- This lid closes the electronics chest of a mobile robot and carries a laptop of up to 350 x 240 mm and 20 N. 20 are needed a year.
- Datum: x from the centre plane, y forward; the lid's underside is z 0.
- Side walls stand at x ±210 and rise 12 mm above z 0.
- The lid rests on the front wall (outer face y 145) and on two ribs, x 50 to 56 on each side, that run front to rear.
- The rear wall's outer face is at y -146. Its top lies 4 mm below the lid.
- Two hinges on the front edge take M3 screws at x ±112 and ±148, y 131.
- Two magnetic catches of 8 N each have strikes under the lid, with 2.2 mm screws at x ±69 and ±83, y -119.
- Two 25 mm straps, centred on y -6, come up at the sides to hold laptops of different widths.
- Warm air rises from the boards below. The lid is opened by hand.

A flat board with many openings suits laser-cut plywood, 6 mm thick. It is 418 mm wide, which leaves 1 mm to each side wall.

The ribs carry the load. Even 10 N at the outer edge, 153 mm from a rib, gives 1,530 N mm. Across the vented section, with about 225 mm of wood left, that is 1.1 MPa.

Forty 18 mm holes in a honeycomb let the warm air out under the laptop, with at least 10 mm of wood between them. Three slots on each side, 10 x 30 mm, let the straps sit close to laptops of different widths.

At the rear a tab 104 mm wide overhangs the wall by 9 mm as a finger grip. The catches and the lid's own weight then ask a pull of about 17 N. Hinge holes are 3.4 mm, and the strikes' pilots 1.6 mm. Nine more 3.4 mm holes lie near the front and two near the rear.

The model, in CadQuery:

```python
"""Chest lid. A honeycomb of vents under the laptop, and three slots each side for its straps."""

import cadquery as cq

T = 6  # set to the measured thickness of each batch
M3_HOLE = 3.4
PILOT_22 = 1.6
CHEST_X = 210
CHEST_REAR_Y, CHEST_FRONT_Y = -143, 142
HONEY_PITCH, HONEY_D, HONEY_Y = (25.4, 28), 18, -5
STRAP_Y = -6
LID_TAB_Y, LID_HOLE_XS, LID_HOLE_YS, LID_REAR_HOLE = -155, (-30, 0, 30), (112, 122, 132), (70, -93)
HINGE_X = 130
HINGE_OFF = 1.5
HINGE_HOLE = (18, 15.5)
CATCH_X = 76
STRIKE_HOLE = (7, 21)


def grid(pitch, at=(0, 0)):
    """The corners of a hole pattern; a pitch of 0 leaves a pair."""
    return sorted({(at[0] + i * pitch[0] / 2, at[1] + j * pitch[1] / 2) for i in (-1, 1) for j in (-1, 1)})


def hinge_holes(x, edge, way):
    """Screw places of a hinge leaf that runs along way from the plate's edge."""
    return grid((2 * HINGE_HOLE[0], 0), (x, edge + way * (HINGE_HOLE[1] - HINGE_OFF)))


def strike_holes(x, wall_y):
    return grid((2 * STRIKE_HOLE[0], 0), (x, wall_y + T / 2 + STRIKE_HOLE[1]))


half, rear, front = CHEST_X - 1, CHEST_REAR_Y + 4, CHEST_FRONT_Y + T / 2
lid = (
    cq.Workplane("XY")
    .polyline([(-half, rear), (-62, rear), (-52, LID_TAB_Y), (52, LID_TAB_Y), (62, rear), (half, rear), (half, front), (-half, front)])
    .close()
    .extrude(T)
    .edges("|Z and (<X or >X)")
    .fillet(2)
    .edges("|Z and <Y")
    .fillet(5)
)

lid = (
    lid.faces(">Z")
    .workplane(origin=(0, HONEY_Y, T))
    .rarray(2 * HONEY_PITCH[0], HONEY_PITCH[1], 5, 4)
    .hole(HONEY_D)
    .rarray(2 * HONEY_PITCH[0], HONEY_PITCH[1], 4, 5)
    .hole(HONEY_D)
)

straps = (
    cq.Workplane("XY")
    .pushPoints([(side * x, STRAP_Y) for side in (-1, 1) for x in (151, 172, 193)])
    .rect(10, 30)
    .extrude(T)
    .edges("|Z")
    .fillet(2)
)
lid = lid.cut(straps)

m3_holes = [(x, y) for x in LID_HOLE_XS for y in LID_HOLE_YS]
pilot_holes = []
for side in (-1, 1):
    m3_holes += hinge_holes(side * HINGE_X, front, -1)
    m3_holes.append((side * LID_REAR_HOLE[0], LID_REAR_HOLE[1]))
    pilot_holes += strike_holes(side * CATCH_X, CHEST_REAR_Y)

result = (
    lid.faces(">Z")
    .workplane(origin=(0, 0, T))
    .pushPoints(m3_holes)
    .hole(M3_HOLE)
    .pushPoints(pilot_holes)
    .hole(PILOT_22)
)
```
